Needed: 900 a year of the adjustable link in an over-centre latch that holds a drone's folding arm open. It pushes between two cross barrels, one in the lever and one in the arm's lug.

- Barrel axes stand 65.04 mm apart with the latch just closed.
- Both barrels are 6.92 mm in diameter and tapped right through: M4 × 0.5 in the lug, M4 × 0.7 in the lever, both right-handed.
- The slots around the barrels are 4.6 mm wide.
- In use, the ends may not stand out of the barrels.
- Preload comes from lengthening the link by 0.15 mm, in place and without taking it out.
- For fitting, it must first screw 4.2 mm deeper into the lug's barrel.
- Compression: 550 N preload, about 0.9 kN in a landing.
- Outdoors, −20 to 50 °C.

Adjustment in place rules out a plain link, and the two given pitches offer the answer. One turn moves the rod 0.7 mm out of one barrel and 0.5 mm into the other, so the link grows by 0.2 mm. Three quarters of a turn gives the 0.15 mm.

The rod is turned from 42CrMo4 steel, 4 mm in diameter, and zinc coated against rain. Taking only a 3.1 mm thread core over the full 65 mm, it would buckle at π² × 205,000 × 4.5 / 65² = 2.2 kN, well above 0.9 kN.

It is 70 mm long: with the latch just closed, the coarse end runs 3 mm past its barrel's axis and the fine end only 2 mm. Setting the preload asks for the difference: three quarters of a turn drives the fine end 0.38 mm further. From 3 mm it would come to 3.38 mm, but the rim of its 3 mm end face leaves the round barrel at √(3.46² − 1.5²) = 3.12 mm, so it would stand out by 0.26 mm. From 2 mm it comes to 2.38 mm, with room left for taking up play. The coarse end draws back 0.53 mm as the preload is set, so it keeps its 3 mm. The fine thread is 14 mm long, which leaves room for the extra 4.2 mm at fitting; the coarse one needs only 9 mm. A 1.5 mm cross hole midway between the barrels takes a pin for turning.

The model, in CadQuery:

```python
"""Latch rod. From the lug's barrel at z = 0 (M4 x 0.5) to the lever's (M4)."""

import cadquery as cq

LEAD_IN = 0.5
LEVER_PIN, LUG_PIN = (-6, 33), (6.5, 33)
LEVER_ARM = 77.5
PRELOAD = 0.04  # the rod is set until the play is gone and then 0.15 longer, for some 550 N; it stands here just closed
ROD_SPAN = LEVER_ARM - (LUG_PIN[0] - LEVER_PIN[0]) + PRELOAD  # too long at dead centre, so that it presses the halves together
ROD_D = 4
FINE_TAIL, COARSE_TAIL = 2, 3  # past the barrels' axes; setting the preload drives the fine end 0.38 deeper
TOMMY_D = 1.5


def cross_hole(x, z, d, length=80):
    """A hole right through, along y."""
    return cq.Workplane("XZ", origin=(x, 0, z)).circle(d / 2).extrude(length / 2, both=True)


ROD_L = FINE_TAIL + ROD_SPAN + COARSE_TAIL

rod = (
    cq.Workplane("XY", origin=(0, 0, -FINE_TAIL))
    .circle(ROD_D / 2)
    .extrude(ROD_L)
    .edges("%CIRCLE")
    .chamfer(LEAD_IN)
    .cut(cross_hole(0, ROD_SPAN / 2, TOMMY_D))
)

result = rod
```
